Two fixed handlebars leave the upright of an exercise machine, one to each side, and users lean and pull on them. Your part connects them to the upright.

The upright is steel tube of flat-oval section, 100 mm fore and aft by 50 mm across, with 2 mm walls. It can be cut to suit. The handlebars are steel tubes, 32 mm outside with 1.5 mm walls, and they start out square to the upright's sides, on one common axis. Sensor wires come down inside the upright from above and must get into both bars; allow for a bundle of about 10 mm. Everything here is welded and coated as one piece. Volume is 20,000 a year.

Bars welded straight onto the upright would pull on a single 2 mm wall. A sleeve that passes through both walls turns the pull into a pair of forces 48 mm apart, so I use a length of steel tube, 38 mm outside with a 2.9 mm wall.

Its 32.2 mm bore takes the 32 mm bars with 0.2 mm of play, enough to slide in and little enough to hold them in line for welding. At 64 mm long it stands 7 mm out of the upright on each side, which leaves room for a weld to the upright and another to the bar.

Each bar goes in 20 mm, so 24 mm stays free in the middle. There a 12 mm hole in the upper wall lets the wires in, with 6 mm to spare to either bar's end. The tube is S235. Bore and bar can each be 0.15 mm off as bought, together more than the play, and some bars would jam. So I saw the socket from 38 x 3 mm precision tube, whose bore is 32.15 mm at most, drill it, ream the bore to between 32.2 and 32.3 mm, and deburr it. Bars of 31.85 to 32.15 mm then have 0.05 to 0.45 mm of play, and the welding jig keeps the loosest in line. The socket is powder coated with the upright.

The model, in CadQuery:

```python
"""Handlebar socket. It passes through both walls of the upright, and takes a handlebar in each end.

z runs along the tube from one end, across the machine; x points up the upright.
"""

import cadquery as cq

WIRE_HOLE = 12
HANDLEBAR_SOCKET = (38, 2.9)
SOCKET_HALF = 32


d, wall = HANDLEBAR_SOCKET
wire_hole = cq.Workplane("YZ", origin=(0, 0, SOCKET_HALF)).circle(WIRE_HOLE / 2).extrude(d)
socket = (
    cq.Workplane("XY")
    .circle(d / 2)
    .circle(d / 2 - wall)
    .extrude(2 * SOCKET_HALF)
    .cut(wire_hole)
)

result = socket
```
